- This hollow shaft joins a small motor's rotor to its bearings and passes the leads into a gimbal's ball.
- All z from the rotor's front face, rising to the rear.
- Rotor hub: 12.5 mm bore, 4 mm thick, must turn with the shaft without play. The ball's trunnion has a 15 mm recess, 1.4 deep, and centres on the shaft.
- Bearings 10 × 19 × 5 at z = 5 to 10 and 12.2 to 17.2. A wave washer, 0.8 high as fitted, preloads the front inner ring, which must slide.
- A 10 mm circlip, 1 thick, holds the rear bearing.
- Encoder ring magnet, 17 × 8 × 4 mm, magnetised across, starts at z = 19 and turns with the shaft.
- Leads with a small plug need a 6 mm way.
- Loads at 3 g: 17 N radial, 34 N axial; torque 0.1 N m.
- 20 needed yearly.

The steps follow the stack of parts, and one turning operation puts them on a common axis. Stainless 303 cuts cleanly and is practically non-magnetic, so it draws little field from the encoder magnet.

A 14.95 mm head, 1.2 high, stops the press fit and then centres the trunnion. The neck behind it is 12.54, which gives 0.04 interference in the hub. It ends at z = 4.2, where its shoulder backs the wave washer.

The journal is 9.99, so the inner rings slide under the washer's load. The circlip groove is 9.6 across and runs from z = 17.1 to 18.2. Behind it the shaft drops to 7.95 as a seat for the magnet, which rests on the step at z = 19.

The 6 mm bore leaves 1.8 of wall at the groove and just under 1 at the magnet, where only the magnet's own weight acts. Both mouths of the bore have a 0.3 chamfer: at the rear one the leads twist with the ball, and would chafe on a sharp edge. Inside the outer chamfer, that leaves a flat nearly 0.4 wide on the rear end.

The part in CadQuery (millimetres):

```python
"""Pitch shaft."""

import cadquery as cq

EDGE = 0.3  # broken edges and lead-ins
PLAY = 0.05  # pilots and bonded seats
SHAFT_PRESS = 0.04  # of a motor shaft in its bell
RING_PLAY = 0.01  # an inner ring slides on its journal, g6, so that the wave washer can preload it
HEAD_H = 1.2  # shaft head: it seats on the bell, and is the pilot for the next link
CLIP_T, CLIP_SLOT = 1, 1.1  # circlip DIN 471
SENSE_SEAT = 3

face = 4  # thickness of the bell's face
dish = 0  # recess in that face
shaft = 10
bore = 6
groove = 9.6  # circlip groove
back = 18.5  # rear face of the base's plate

neck = shaft + 2.5 + SHAFT_PRESS
head = shaft + 5 - PLAY
journal = shaft - RING_PLAY
tip = shaft - 2 - PLAY

top = dish - HEAD_H
wave_z = face + 0.2
clip_z = back - CLIP_T - EDGE
groove_end = clip_z + CLIP_T
sense_z = back + 0.5
end_z = sense_z + SENSE_SEAT + EDGE

# The half section, as (diameter, z)
outside = [
    (head - 2 * EDGE, top), (head, top + EDGE), (head, dish),
    (neck, dish), (neck, wave_z - EDGE), (neck - EDGE, wave_z),
    (journal, wave_z), (journal, groove_end - CLIP_SLOT),
    (groove, groove_end - CLIP_SLOT), (groove, groove_end),
    (journal, groove_end), (journal, sense_z - 0.2), (journal - 0.4, sense_z),
    (tip, sense_z), (tip, end_z - EDGE), (tip - 2 * EDGE, end_z),
]
# both mouths are chamfered, for the leads
inside = [(bore + 2 * EDGE, top), (bore, top + EDGE), (bore, end_z - EDGE), (bore + 2 * EDGE, end_z)]

result = (
    cq.Workplane("XZ")
    .polyline([(d / 2, z) for d, z in outside + inside[::-1]])
    .close()
    .revolve(360, (0, 0), (0, 1))
)
```
